Cover for the fan of an upright pump motor. It guards the fan from above to ISO 13857, lets air in there and turns it down along the motor's fins. All heights are from the joint between frame and end shield.

- Fins: tips on a 138.5 mm circle at height 0, slightly less below. Overlap them by at least 10 mm.
- Fan: 116 mm across, blade tops at 30.
- Support: four tabs, tops at 8, reaching out to 69.3 mm radius, 90° apart. They should set the height of the part.
- Fixing: two opposite M4 side threads at height 7, midway between tabs.
- Highest point: 40.
- It stands in a workshop with coolant splash and gets leaned on.
- Our presses have no side actions, so nothing may lock the part in its die.
- 8,000 a year.

A drawn cup in 1 mm DC01 steel is stiff enough to lean on and cheap to form; paint keeps off rust.

The skirt is 141 mm outside, so its 139 mm bore slips over the fins, which centre it. It reaches 14 mm below the joint and leads the air into the fin channels. The total height is 54 mm, with the top at 40.

The roof has 112 square holes of 6 mm at 8 mm pitch, about 39 cm² of opening. Their outer face is 10 mm above the blades, out of reach of a fingertip.

To rest on the tabs, the skirt needs something that stands inward. A closed dimple would lock the cup on its punch. I press four V-shaped dents, 2 mm deep, that widen upward and run out into the crown, so the tool draws straight. The low point of each V sits on a tab and sets the height. The two side screws then only hold the cover down, through 4.5 mm holes.

CAD program (build123d, mm):

```python
"""Fan cover. z = 0 is the skirt's lower edge, 14 mm below the joint between frame and end shield.

HEIGHT, COVER_Z and COVER_SCREW_Z are levels in the whole pump, where that joint is at 392.
"""

from math import hypot
from build123d import *

HEIGHT = 432
COVER_Z = 378
SHEET = 1
MOTOR_D = 141
COVER_H, COVER_CORNER, COVER_SCREW_Z = HEIGHT - COVER_Z, 10, 399
DENT_Z, DENT_W, DENT_H, DENT_DEPTH = 21, 14, 15.5, 2
GRILLE_D, GRILLE_HOLE, GRILLE_PITCH = 104, (6, 6, 1), 8  # 10 above the fan, ISO 13857
M4_HOLE = 4.5
CUT = Mode.SUBTRACT


def section(*corners):
    """Half section of a round piece; a corner is (r, z) or (r, z, fillet)."""
    with BuildSketch(Plane.XZ) as s:
        Polygon(*[c[:2] for c in corners], align=None)
        for r, z, radius in [c for c in corners if len(c) == 3]:
            fillet(s.vertices().sort_by_distance((r, z))[0], radius)
    return s.sketch


def sheet_section(thickness, radius, *points):
    """Section of formed sheet; the metal lies to the left of the line."""
    with BuildSketch(Plane.XZ) as s:
        with BuildLine():
            FilletPolyline(*points, radius=radius)
            offset(amount=thickness, side=Side.LEFT)
        make_face()
    return s.sketch


GRILLE = [(x, y) for x, y, _ in (g.position for g in GridLocations(GRILLE_PITCH, GRILLE_PITCH, 12, 12))
          if hypot(abs(x) + GRILLE_HOLE[0] / 2, abs(y) + GRILLE_HOLE[1] / 2) < GRILLE_D / 2]


def cover_dents(skin=0):
    # Four V-shaped dents with a skin of sheet; they run out into the crown to leave the draw die
    side, shoulder, mouth = DENT_W / 2, DENT_Z + DENT_H, MOTOR_D / 2 + 0.5 - skin * 2 ** 0.5
    with BuildPart() as p:
        with BuildSketch(*[Plane.YZ.rotated((0, 0, a)).offset(mouth) for a in range(0, 360, 90)]):
            Polygon((0, DENT_Z), (side, shoulder), (side + 1, COVER_H), (-side - 1, COVER_H), (-side, shoulder), align=None)
        extrude(amount=MOTOR_D / 2 - DENT_DEPTH - skin - mouth, taper=45)
    return p.part


def cover_cup():
    r, top, crown = MOTOR_D / 2, COVER_H - 2, GRILLE_D / 2 + 2
    with BuildPart() as p:
        revolve(section((0, 0), (r - 0.5, 0), (r - 0.5, top - 0.5, COVER_CORNER - 0.5), (0, top - 0.5)), Axis.Z)
        add(cover_dents(SHEET), mode=Mode.INTERSECT)
        revolve(sheet_section(SHEET, [COVER_CORNER, 4, 4], (r, 0), (r, top), (crown + 4, top), (crown, COVER_H),
                              (0, COVER_H)), Axis.Z)
        add(cover_dents(), mode=CUT)
    return p.part


with BuildPart() as p:
    add(cover_cup())
    with Locations(Pos(Z=COVER_SCREW_Z - COVER_Z) * Rot(Z=-45) * Rot(Y=90)):
        Hole(M4_HOLE / 2)
    with BuildSketch(), Locations(GRILLE):
        RectangleRounded(*GRILLE_HOLE)
    extrude(amount=COVER_H, mode=CUT)

result = p.part
```
